When a robot vacuum parks on its dock, two spring pins press against contacts under its floor. You're designing that contact; each robot has two, so 400,000 a year.

Datum: the middle of the contact's seat on the floor panel's underside, x across the robot, y along it. The panel is plastic, 2.2 mm thick, with two slots of 1.4 × 4.4 mm at x ±11.3, the longer side along y. The pin can land anywhere within 8 mm of the middle in x and 5 mm in y, and slides a little as the robot comes in. It carries 1 A at 20 V. Inside, a lead must be soldered on. Nothing may stand more than 1 mm below the panel, where it would catch on rugs. Floors are sometimes wet.

The contact needs a smooth face for the pin, a way through the panel and a spot for solder, and one strip of metal can give all three. It is stamped from 0.4 mm brass, which conducts and solders well and folds without cracking. Nickel plating guards it against damp and the pin's rubbing.

The face is 12 mm long in y. Its flat part reaches to about 10 mm each way in x, so it covers the pin's whole field. It stands only 0.4 mm below the panel. The corners are rounded and the tabs bend up out of a rug's way. The other edges are cut square, but their 0.4 mm is well within the 1 mm allowed. The burr from stamping must face the panel.

At each end a 4 mm wide tab turns up through its slot and is folded inward over the panel by 2.4 mm. This holds the contact without screws or glue. The lead is soldered to the end of one tab, whose section of 1.6 mm² is ample for 1 A. This is done before the contact goes in: once the tab is folded, solder heat of over 220 °C would soften the panel under it, which is ABS and gives way near 100 °C, and the hold would loosen. The lead goes up through the slot ahead of the tab and gets its plug afterwards, as no plug would pass the slot. The joint lies on the tab's outer face, where the slot leaves 0.7 mm (12.0 − 11.3), so the strands are spread flat and the joint must stay under 0.6 mm high.

The part in build123d (millimetres):

```python
"""Charging contact."""

import math
from build123d import *

WALL = 2.2
DRAFT = 0.6  # degrees, for moulded parts; this stamped one has none
PAD_SIZE = (22, 12)
PAD_T = 0.4
PAD_TAB = 4


def rect(x0, x1, y0, y1, radius=0):
    with BuildSketch() as outline:
        with Locations(((x0 + x1) / 2, (y0 + y1) / 2)):
            Rectangle(abs(x1 - x0), abs(y1 - y0))
        if radius:
            fillet(outline.vertices(), radius)
    return outline.sketch


def rects(wide, long, *spots, radius=0):
    """Rectangles about (x, y) or (x, y, angle)."""
    with BuildSketch() as outline:
        with Locations(*[Location(spot[:2], spot[2] if len(spot) > 2 else 0) for spot in spots or [(0, 0)]]):
            add(rect(-wide / 2, wide / 2, -long / 2, long / 2, radius))
    return outline.sketch


def discs(diameter, *spots):
    with BuildSketch() as outline:
        with Locations(*spots or [(0, 0)]):
            Circle(diameter / 2)
    return outline.sketch


ALONG_Y = Plane.XZ  # sketch x is x, sketch y is z; heights count toward -y


def prism(outline, start, end, lean=DRAFT, plane=Plane.XY):
    """The outline at start, drawn to end; its sides lean in on the way (out, if lean is negative)."""
    base, solids = plane.offset(start), []
    for face in outline.faces():
        with BuildPart() as body:
            extrude(base * face, amount=end - start, dir=plane.z_dir)
            if lean:
                sides = [f for f in body.faces() if abs(f.normal_at().dot(plane.z_dir)) < 0.01]
                draft(sides, base if end > start else base.reverse(), lean)
        solids += body.solids()
    return Part(solids)


def pad(outline, start, end, lean=DRAFT, plane=Plane.XY):
    add(prism(outline, start, end, lean, plane))


folded = True

half, lap = PAD_SIZE[0] / 2, 2.4
with BuildPart() as contact:
    pad(rects(PAD_SIZE[0] - 2.4, PAD_SIZE[1], radius=1.5), -PAD_T, 0, 0)
    for side in (1, -1):
        bend = PAD_T
        turn = lambda z, low: (discs(2 * (bend + PAD_T), (side * (half - bend - 0.1), z)) - discs(2 * bend, (side * (half - bend - 0.1), z))) & rect(side * (half - bend - 0.1), side * (half + 1), z, z - 1 if low else z + 1)
        inner = half - 0.1
        tab = rect(side * (half - 2), side * (inner - bend), -PAD_T, 0) + turn(bend, True)
        if folded:
            tab += [rect(side * inner, side * (inner + PAD_T), bend, WALL - bend), turn(WALL - bend, False), rect(side * (inner - bend - lap), side * (inner - bend), WALL, WALL + PAD_T)]
        else:
            tab += rect(side * inner, side * (inner + PAD_T), bend, WALL - bend + math.pi / 2 * (bend + PAD_T / 2) + lap)
        pad(tab, -PAD_TAB / 2, PAD_TAB / 2, 0, ALONG_Y)

result = contact.part
```
